A spring takes some of the weight off a folding drone leg. We need the part that ties it to the leg.

The leg is a carbon tube, 24 mm outside with a 1 mm wall, which must not be drilled. The spring's end is a metal strap, 2 mm thick, that lies on a plane through the tube's axis, with a 2.5 mm hole 21 mm from that axis. The strap pulls along the tube with up to 15 N. Fitters must be able to set the part anywhere along the tube and take it off again. It works outdoors in dry weather. Weight counts, since the leg is lifted on every flight. We need 600 a year, which won't carry the price of a mould.

No drilling and free adjustment mean a clamp. Six hundred a year won't pay for a mould, so it is printed from PA12 powder, which also suits a shape with features on two sides.

The ring is 6 mm high with a 2.5 mm wall and a bore of 24.05 mm. A 1.5 mm slit lets one small tapping screw close it. The ear under the screw's head has a clear 2.5 mm hole, and the other a 1.8 mm pilot.

A lug opposite the ears carries the strap. It starts 1 mm to one side of the tube's centre plane, so the 2 mm strap lies exactly on that plane and pulls straight. It is 4.6 mm thick, enough thread for a short 2.2 mm screw. At the ring the lug sees 15 x 6.5 / 27.6 = 3.5 MPa, little for this nylon.

CAD program (FreeCAD, mm):

```python
"""Spring collar. The clamp's ears point to +x, the spring's lug to -x."""

import FreeCAD as App
import Part
from FreeCAD import Vector

LEG_D = 24
RING_WALL = 2.5
EAR_T = 5
PLASTIC_SLIT = 1.5
PLASTIC_EARS = (3.5, 4.5)
COLLAR_H = 6
COLLAR_LUG = 21
SPRING_EYE_T = 2


def outline(points, height):
    """A polygon, extruded evenly about z = 0; a third number rounds that corner."""
    corners = [Vector(p[0], p[1], -height / 2) for p in points]
    solid = Part.Face(Part.makePolygon(corners + corners[:1])).extrude(Vector(0, 0, height))
    for x, y, r in (p for p in points if len(p) == 3):
        edges = [e for e in solid.Edges
                 if all(abs(v.X - x) < 1e-4 and abs(v.Y - y) < 1e-4 for v in e.Vertexes)]
        solid = solid.makeFillet(r, edges)
    return solid


def drill(shape, spots, d, depth):
    """Holes from y = 0 toward +y, at spots in x and z; a negative depth goes the other way."""
    direction = Vector(0, 1 if depth > 0 else -1, 0)
    holes = [Part.makeCylinder(d / 2, abs(depth), Vector(x, 0, z), direction) for x, z in spots]
    return shape.cut(holes)


def clamp_ring(bore, wall, slit, height, ears=(EAR_T, EAR_T)):
    """A slit ring with two ears toward +x; the screw's head lies on the first, toward -y."""
    near, far = -slit / 2 - ears[0], slit / 2 + ears[1]
    base = Vector(0, 0, -height / 2)
    ring = Part.makeCylinder(bore / 2 + wall, height, base)
    ring = ring.fuse(outline([(0, near), (bore / 2 + wall + 7, near, 1), (bore / 2 + wall + 7, far, 1), (0, far)], height))
    ring = ring.cut(Part.makeCylinder(bore / 2, height, base))
    return ring.cut(Part.makeBox(bore + 20, slit, height, Vector(0, -slit / 2, -height / 2)))


def clamp_screw_x(bore, wall=RING_WALL):
    return bore / 2 + wall + 3.3


collar = clamp_ring(LEG_D + 0.05, RING_WALL, PLASTIC_SLIT, COLLAR_H, PLASTIC_EARS)
lug = outline([(-LEG_D / 2 - 0.5, -SPRING_EYE_T / 2), (-COLLAR_LUG - 3, -SPRING_EYE_T / 2), (-COLLAR_LUG - 3, -5.6, 1), (-LEG_D / 2 - 0.5, -5.6)], COLLAR_H)
collar = collar.fuse(lug).removeSplitter()
collar = drill(collar, [(clamp_screw_x(LEG_D), 0)], 2.5, -5)
collar = drill(collar, [(clamp_screw_x(LEG_D), 0)], 1.8, 6)
collar = drill(collar, [(-COLLAR_LUG, 0)], 1.8, -6)

result = collar
Part.show(result)
```
